The front panel of a welder generator has a large opening for the controls. They sit on a separate box behind it, and the panel must slide forward off that box for service. This part lines the opening and closes the way between panel and box to rain and fingers.

Measured from the panel's front face and from the ground:
- The panel is 1.5 thick; its opening is 536 wide and runs from 400 to 721 high.
- The box with its front frame is 533 wide, its top is at 719.5, and it begins 65.5 behind the face. The part should lap it by at least 5 mm.
- A separate panel closes the bottom of the opening.
- A door stop, a flat frame 12 wide, is carried inside at 20 behind the face; the door is pushed shut against it by hand.
- Free room outside the opening: 15 above, and 2 at each side, where the pads of a handle begin.
- 400 a year, outdoors.

Only the top and both sides need closing, so the hood is a plain U. It is cut from 1.5 mm DC01, the panel's own gauge, folded twice, welded behind the opening and powder coated with the panel.

The inside faces are 536 apart and the top is at 721, flush with the opening's edges. All metal lies outside them. That leaves 1.5 mm to the box at the sides and above, so the panel slides off without catching.

The hood starts at the back of the panel and ends 74 mm behind its face. It laps the box by 8.5 mm, so water from the hood's rear edge drips onto the top of the box, not into it. The legs reach down to 400, the lower edge of the opening. The inner faces have no flanges, which leaves them free for the door stop.

CAD program (CadQuery, mm):

```python
"""Control hood."""

import cadquery as cq

T = 1.5
BAY_X = 268
BAY_Z = (400, 721)
HOOD_DEEP = 74

height = BAY_Z[1] - BAY_Z[0]
base = cq.Workplane("XY", origin=(0, T, BAY_Z[0]))

# Folded sheet, open below, with inside radius T
bay = (
    base.box(2 * BAY_X, HOOD_DEEP - T, height, centered=(True, False, False))
    .edges("|Y and >Z")
    .fillet(T)
)
hood = (
    base.box(2 * (BAY_X + T), HOOD_DEEP - T, height + T, centered=(True, False, False))
    .edges("|Y and >Z")
    .fillet(2 * T)
    .cut(bay)
)

result = hood
```
